Joins a servo motor to a greased reducer on the two largest axes of a robot arm, centres one on the other, and keeps the grease out of the motor.

Reducer side, measured from the shaft's axis on the outer face of a 22 mm wall: a bore of 70 H7 through the wall, four M6 threads 13 deep at x ±63.5, y ±10, and a grease nipple at x 10, y −66 that a grease gun must reach. The flat face round the bore is 180 across.

Motor side: body 115 square with a terminal box on its +y side, pilot 95 × 3, four M8 threads through a 10 mm flange on a 130 circle at 45°. A ground sleeve, 35 in diameter, turns with the shaft from 4 to 45 mm beyond the motor's face, at up to 4000 rpm.

The motor weighs 11 kg, is 240 long and may lie horizontally. Peak torque is 21 N m. It must come off from outside with its shaft parts attached. Quantity: 120 a year.

Everything that matters here is round and concentric, so it is turned, from C45 bar, then drilled and blackened.

The disc is 164 mm across and 12 mm thick. A spigot of 69.98 mm enters the wall by 10 mm, and a recess of 95 mm takes the motor's pilot. Between the two, a 52 mm seat holds a 35 × 52 × 7 lip seal against a shoulder bored to 42. An O-ring groove 1.6 mm deep squeezes a 2 mm ring by a fifth and seals the face.

The motor is screwed on from the reducer's side, on the bench. Those heads are sunk 8.5 mm, which leaves 3.5 mm under an M8 head; steel bears that. The adapter's own M6 screws go in from outside, beside the motor. Their counterbores of 11 mm end at x = 58, half a millimetre clear of its body. So motor, adapter and shaft parts come out as one. A 17 mm hole lets the grease gun through.

The model, in FreeCAD:

```python
"""Motor adapter. z = 0 is the motor's face; the reducer's wall begins at z = -12 and lies below."""

import math
import FreeCAD as App
import Part
from FreeCAD import Vector

CLEAR = {3: 3.4, 4: 4.5, 5: 5.5, 6: 6.6, 8: 9, 10: 11, 12: 13.5}  # ISO 273, medium
HEAD = {3: 5.5, 4: 7, 5: 8.5, 6: 10, 8: 13, 10: 16, 12: 18}  # ISO 4762
CLOSE_PLAY = 0.02
LEAD = 0.5  # lead-in of bores and spigots
INPUT_SEAL_OUTSIDE = 52
MOTOR_PILOT, MOTOR_CIRCLE = 95, 130
ADAPTER = 12
ADAPTER_SPIGOT = 70
ADAPTER_O_RING, ADAPTER_SCREWS, GREASE_INLET = 76, (127, 20), (10, -66)  # the inlet lies opposite the motor's terminal box
MAIN_ADAPTER = 164
UP, DOWN = Vector(0, 0, 1), Vector(0, 0, -1)


def polar(radius, angle):
    return radius * math.cos(math.radians(angle)), radius * math.sin(math.radians(angle))


def on_circle(d, count, start=0):
    return [polar(d / 2, start + 360 * k / count) for k in range(count)]


def corners(wide, high, x=0, y=0):
    return [(x + i * wide / 2, y + j * high / 2) for i, j in ((1, 1), (-1, 1), (-1, -1), (1, -1))]


def sunk(m, depth=None):
    """The counterbore for a cap screw."""
    return math.ceil(HEAD[m] + 1), depth or m + 0.5


def drill(spots, d, depth, sink=None, z=0, way=DOWN):
    """The tools for these holes, which start at height z and run that way."""
    tools = []
    for x, y in spots:
        mouth = Vector(x, y, z)
        hole = Part.makeCylinder(d / 2, depth, mouth, way)
        if sink:
            hole = hole.fuse(Part.makeCylinder(sink[0] / 2, sink[1], mouth, way))
        tools.append(hole)
    return tools


def spun(profile):
    """A body of revolution about the z axis, through (radius, height)."""
    points = [Vector(r, 0, z) for r, z in profile]
    face = Part.Face(Part.makePolygon(points + points[:1]))
    return face.revolve(Vector(0, 0, 0), UP, 360)


SEAL_AT = -16
PILOT_AT = -3.5
MOTOR_HEADS = (16, 8.5)  # counterbore of the motor's screws
GROOVE_BORE, GROOVE_OUTSIDE, GROOVE_WIDTH = ADAPTER_O_RING - 1, ADAPTER_O_RING + 5, 1.6  # squeezes its O-ring by a fifth


def adapter_profile(d):
    low = -ADAPTER - 10
    spigot = (ADAPTER_SPIGOT - CLOSE_PLAY) / 2
    rim = d / 2
    pilot = MOTOR_PILOT / 2
    seal = INPUT_SEAL_OUTSIDE / 2
    bore = 42 / 2
    return [
        (spigot - LEAD, low), (spigot, low + LEAD),
        (spigot, -ADAPTER),
        (rim - LEAD, -ADAPTER), (rim, -ADAPTER + LEAD),
        (rim, -LEAD), (rim - LEAD, 0),
        (pilot + LEAD, 0), (pilot, -LEAD),
        (pilot, PILOT_AT),
        (seal + LEAD, PILOT_AT), (seal, PILOT_AT - LEAD),
        (seal, SEAL_AT),
        (bore + LEAD, SEAL_AT), (bore, SEAL_AT - LEAD),
        (bore, low + LEAD), (bore + LEAD, low),
    ]


def make_ring(bore, outside, width, z):
    base = Vector(0, 0, z)
    return Part.makeCylinder(outside / 2, width, base).cut(Part.makeCylinder(bore / 2, width, base))


d = MAIN_ADAPTER

adapter = spun(adapter_profile(d))
adapter = adapter.cut(make_ring(GROOVE_BORE, GROOVE_OUTSIDE, GROOVE_WIDTH, -ADAPTER))

# motor screws
tools = drill(on_circle(MOTOR_CIRCLE, 4, 45), CLEAR[8], ADAPTER, MOTOR_HEADS, z=-ADAPTER, way=UP)
# adapter screws
tools += drill(corners(*ADAPTER_SCREWS), CLEAR[6], ADAPTER, sunk(6))
# way for the grease gun
tools += drill([GREASE_INLET], 17, ADAPTER + 0.5)
adapter = adapter.cut(tools).removeSplitter()

result = adapter
Part.show(result)
```
